- Forms one half of the back of a loader bucket, from the middle to the side plate, 1,495 mm wide. Its twin meets it in the middle.
- Datum: the axis on which the bucket turns; distances forward and up.
- Roof plate joins at 405 forward, 910 up. Bottom plate joins at 462 forward, 265 below.
- The boom's end, 157 mm in radius round the axis, turns behind it and must stay clear.
- Load: half of 14 t of ore, dropped and pushed in. Ribs behind carry the linkage's forces. Floor and bottom take the scraping.
- Ore slides on the upper part. Lower down, a flat heel plate welded in afterwards keeps it off.
- The shop can't handle a folded piece wider than 1.5 m.
- 120 a year.

The back has to bulge round the boom's end and still lead the ore out. I fold it from one 12.7 mm S355 plate into three flats of 685, 408 and 258 mm. The middle flat passes 212 mm from the turning axis, 55 mm clear of the boom.

The folds of 32° and 47° have a 40 mm inside radius, wide enough for the plate not to crack. Ore doesn't reach them, as the heel plate closes them off. Welding three separate strips would give the same line but put two long seams across the ribs' welds.

S355 is enough because floor and bottom take the scraping; it folds well and welds easily to the ribs. The flat blank is under 1.36 m long and 1,495 mm wide, so it suits the shop, and the open square ends butt against roof, bottom and twin. A plain profile with no holes fits either half.

The model, in CadQuery:

```python
"""Bucket shell. x forward, y up, z from one end of its width to the other; the axis on which the bucket turns lies at x = 3230, y = 560."""

import cadquery as cq


def beside(path, distance):
    """The path moved to its left."""
    ways = [(cq.Vector(b) - cq.Vector(a)).normalized() for a, b in zip(path, path[1:])]
    lefts = [cq.Vector(-w.y, w.x) for w in ways]
    moved = [cq.Vector(p) + (a + b) * (distance / (1 + a.dot(b))) for p, a, b in zip(path, lefts[:1] + lefts, lefts + lefts[-1:])]
    return [(p.x, p.y) for p in moved]


T13 = 12.7
BEND_RADIUS = {T13: 40}
BUCKET_HALF = 1495
SHELL = [(3635, 1470), (3392, 830), (3472, 430), (3692, 295)]

thickness = T13
path = SHELL
width = BUCKET_HALF

radius, near, far = BEND_RADIUS[thickness], path, beside(path, thickness)

result = cq.Workplane("XY").polyline(near + far[::-1]).close().extrude(width)

# both bends turn left, so the far side is the inside of each
for corners, r in ((near[1:-1], radius + thickness), (far[1:-1], radius)):
    for x, y in corners:
        result = result.edges(cq.selectors.NearestToPointSelector((x, y, width / 2))).fillet(r)
```
